A blue lamp shines through the dark face panel of a small robot's helmet, and the panel must hide what is behind it when the lamp is off. Measured forward from the helmet's seam and up from the plate under its neck, which lies 5.5 mm below the helmet's lower edge, the opening starts at 6.7 mm, 19.05 to 27.55 high, and widens to 13.25 to 29.55 at 20 mm. The panel continues the helmet's skin, whose half width and top are 14.5 and 39.5 at 5 mm forward, 13 and 37.4 at 10, 10 and 34 at 14, and 6 and 29.5 at 17. The lamp's board lies flat against its back at 7 mm forward, and two 2 mm tapping screws from behind pass the board at ±6.5, height 22.3, and go 4.8 mm further. We need 20,000 a year, for a toy that falls on its face.

Falls on the face and screws in small bosses rule out acrylic, which cracks more easily. I mould the panel in polycarbonate, tinted dark enough to hide the board while the lamp still shines through.

Its outside is cut from the same curve as the helmet, so the two surfaces run on. The edges stay 0.25 mm inside the opening above and below, and the wall is 1.6 mm at the front and thins to about 1.4 mm toward the temples.

Two bosses, 4 mm across at their ends, reach back to the board's plane at 7 mm. Their pilots are 7 mm deep for 4.8 mm of screw, so the points never press on the visible face. The same two screws hold panel and board together, and nothing needs gluing.

In front of each boss a shallow ring, 5 mm across and 0.3 deep, makes an eye out of what would otherwise look like a screw post.

The part in FreeCAD (millimetres):

```python
"""Visor. y = 0 is the helmet's seam, with -y forward; z = 0 is the plate under the neck."""

import math

import FreeCAD as App
import Part
from FreeCAD import Vector

PILOT = 1.6  # for 2 mm tapping screws
WALL = 1.6
FACE_ROWS = [(0, 14.8, 40), (5, 14.5, 39.5), (10, 13, 37.4), (14, 10, 34), (17, 6, 29.5)]
SKULL_CURVE = [(1, 0), (0.985, 0.35), (0.9, 0.6), (0.77, 0.78), (0.45, 0.955)]
CHIN_Z = 10.5
EAR_Z = 22.3
EAR_OUT = 19.5
VISOR_BAND = [(-6.7, 19.3), (-6.7, 27.3), (-20, 29.3), (-20, 13.5)]
EYE_X, EYE_RING = 6.5, (5, 3, 0.3)  # outer and inner diameter, depth
EYE_BOARD_Y = -7
DRAFT = math.tan(math.radians(1))


def skull(wall):
    """The front half of the helmet, or with a wall the room inside it."""
    length = FACE_ROWS[-1][0]
    sections = []
    for y, half, top in FACE_ROWS:
        low = CHIN_Z + 1.2 * DRAFT * y + wall
        half -= wall * (1 - 0.5 * y / length)
        top -= wall * (1 - 0.3 * y / length)
        section_y = -y * (1 - wall / length)
        flank = [(half * u, low + (top - low) * v) for u, v in SKULL_CURVE]
        points = flank + [(0, top)] + [(-x, z) for x, z in flank[::-1]]
        curve = Part.BSplineCurve()
        curve.interpolate([Vector(x, section_y, z) for x, z in points])
        chin = Part.makeLine(Vector(-half, section_y, low), Vector(half, section_y, low))
        sections.append(Part.Wire([curve.toShape(), chin]))
    return Part.makeLoft(sections, True, wall > 0, False, 8)


def visor_band():
    points = [Vector(-EAR_OUT, y, z) for y, z in VISOR_BAND]
    profile = Part.Face(Part.makePolygon(points + points[:1]))
    return profile.extrude(Vector(2 * EAR_OUT, 0, 0))


FORWARD = Vector(0, -1, 0)
EYES = [Vector(-EYE_X, EYE_BOARD_Y, EAR_Z), Vector(EYE_X, EYE_BOARD_Y, EAR_Z)]


def visor_room():
    """The room behind the visor, less a boss behind each eye."""
    bosses = [Part.makeCone(2, 2 + DRAFT * 10, 10, eye, FORWARD) for eye in EYES]
    pilots = [Part.makeCone(PILOT / 2, PILOT / 2 - 0.07, 7, eye, FORWARD) for eye in EYES]
    return skull(WALL).cut(bosses).fuse(pilots)


def visor_face():
    """The front of the skull with a shallow ring round each eye."""
    outer, inner, depth = EYE_RING
    face = skull(0)
    length = FACE_ROWS[-1][0]
    form = face
    for eye in EYES:
        ring = Part.makeCylinder(outer / 2, length, eye, FORWARD)
        ring = ring.cut(Part.makeCylinder(inner / 2, length, eye, FORWARD))
        ring = ring.cut(face.translated(Vector(0, depth, 0)))
        form = form.cut(ring)
    return form


def make_visor():
    return visor_face().common(visor_band()).cut(visor_room()).removeSplitter()


result = make_visor()
Part.show(result)
```
